A hand-set switch has five positions, and must be locked in each and readable from above. Design the fixed plate that does this.

- Datum: the switch shaft's axis; z = 0 is the top of the plastic neck that carries the plate.
- The shaft is 16 across. A clip on it, 23 across, runs on the plate's top face at z = 4.
- Two M3 threads in the neck lie 15 either side of the axis. Their screw heads are 5.6 across.
- The knob carries a hardened 4 mm pin at radius 21. Locked, its tip is at z = 0.5. The knob's hub is 26 across, and its wing lies over the pin, 10 wide and out to radius 25.5, with a second like it opposite.
- Positions are 15° apart, the middle one at the front, square to the line of the screws. The right-hand one, seen from the front, is for the highest supply voltage.
- Hand torque up to 5 N m against the locked pin.
- A screwed cap of 55 bore closes over it. Damp air.
- 500 a year.

The pin and clip rub here in damp air, so bare 304 suits: no coating can wear off. It is 4 thick, as the clip's height asks, and laser-cut to 52 across with a 16.5 bore.

Five holes at radius 21 are only 5.5 apart. At 4.4 each they give the pin 0.4 of play and leave 1.1 of metal between them. A small 90° countersink to 5 leads the pin in; a wider one would soon run into its neighbour. Holes and countersinks are drilled in a jig, since their pitch sets the switch.

5 N m at radius 21 is 238 N. On 4 x 2.8 mm of pin contact that is 21 MPa.

The laser also engraves a tick for each position, 4 long and 0.3 wide, between the clip and the holes. Two 3.4 holes take the screws.

Ticks alone can't be read from above. The knob's wing hides the set tick and both its neighbours, which reach only 4.7 to the side, under a half width of 5. So the laser also engraves the figures 1 to 5, 3 high at radius 22, each a quarter turn anticlockwise from its hole, with 1 for the highest voltage. Neither wing ever covers them there, and they stand upright to a reader at the front.

The figures need a pointer on the knob. The knob's top is 32 over the plate, so a line there would seem a whole position out from 10° aslant. The knob's designer is asked instead for a 2 x 12 pin, pressed 6 deep into the hub's side, a quarter turn anticlockwise from the lock pin and with its middle 7 over the plate. It passes over the screw heads, and its tip, at radius 19, stops short of the figures.

The model, in OpenSCAD:

```openscad
// Index plate. One countersunk hole, one engraved tick and one figure for each tap position.

$fn = 96;

CLEAR_3 = 3.4;  // ISO 273
TAP_POSITIONS = 5;
TAP_STEP = 15;  // degrees between positions
TAP_SWING = TAP_STEP * (TAP_POSITIONS - 1) / 2;
INDEX_D = 52;
INDEX_BORE = 16.5;
INDEX_T = 4;
INDEX_R = 21;
INDEX_SCREW_R = 15;
TICK_R = 15.5;
TICK_L = 4;
TICK_W = 0.3;
FIGURE_R = 22;
FIGURE_H = 3;
FIGURE_W = 1.8;
LOCK_HOLE = 4.4;
LOCK_SINK = 5;
SIDES = [-1, 1];
INDEX_ANGLES = [for (k = [0 : TAP_POSITIONS - 1]) 270 - TAP_SWING + TAP_STEP * k];
// Strokes of the figures 1 to 5: x and y of both ends, in half widths and half heights
FIGURES = [
    [[0, -1, 0, 1]],
    [[-1, 1, 1, 1], [1, 0, 1, 1], [-1, 0, 1, 0], [-1, -1, -1, 0], [-1, -1, 1, -1]],
    [[-1, 1, 1, 1], [1, -1, 1, 1], [-1, 0, 1, 0], [-1, -1, 1, -1]],
    [[-1, 0, -1, 1], [-1, 0, 1, 0], [1, -1, 1, 1]],
    [[-1, 1, 1, 1], [-1, 0, -1, 1], [-1, 0, 1, 0], [1, -1, 1, 0], [-1, -1, 1, -1]]
];
eps = 0.01;

module ring(outside, bore, height) {
    linear_extrude(height)
        difference() {
            circle(d = outside);
            circle(d = bore);
        }
}

module lock_hole() {
    translate([0, 0, -eps])
        cylinder(h = INDEX_T + 2 * eps, d = LOCK_HOLE);
    // 90 degree countersink
    translate([0, 0, INDEX_T - LOCK_SINK / 2])
        cylinder(h = LOCK_SINK / 2 + eps, r1 = 0, r2 = LOCK_SINK / 2 + eps);
}

module tick() {
    translate([-TICK_L / 2, -TICK_W / 2, INDEX_T - TICK_W])
        cube([TICK_L, TICK_W, TICK_W + eps]);
}

module figure(strokes) {
    x = (FIGURE_W - TICK_W) / 2;
    y = (FIGURE_H - TICK_W) / 2;
    for (s = strokes)
        translate([s[0] * x - TICK_W / 2, s[1] * y - TICK_W / 2, INDEX_T - TICK_W])
            cube([(s[2] - s[0]) * x + TICK_W, (s[3] - s[1]) * y + TICK_W, TICK_W + eps]);
}

difference() {
    ring(INDEX_D, INDEX_BORE, INDEX_T);

    for (a = INDEX_ANGLES)
        rotate([0, 0, a]) {
            translate([INDEX_R, 0, 0])
                lock_hole();
            translate([TICK_R, 0, 0])
                tick();
        }

    // a quarter turn anticlockwise from the holes, clear of the knob's wings; 1 belongs to the right-hand hole
    for (k = [0 : TAP_POSITIONS - 1])
        translate([-FIGURE_R * sin(INDEX_ANGLES[k]), FIGURE_R * cos(INDEX_ANGLES[k]), 0])
            figure(FIGURES[TAP_POSITIONS - 1 - k]);

    for (s = SIDES)
        translate([s * INDEX_SCREW_R, 0, -eps])
            cylinder(h = INDEX_T + 2 * eps, d = CLEAR_3);
}
```
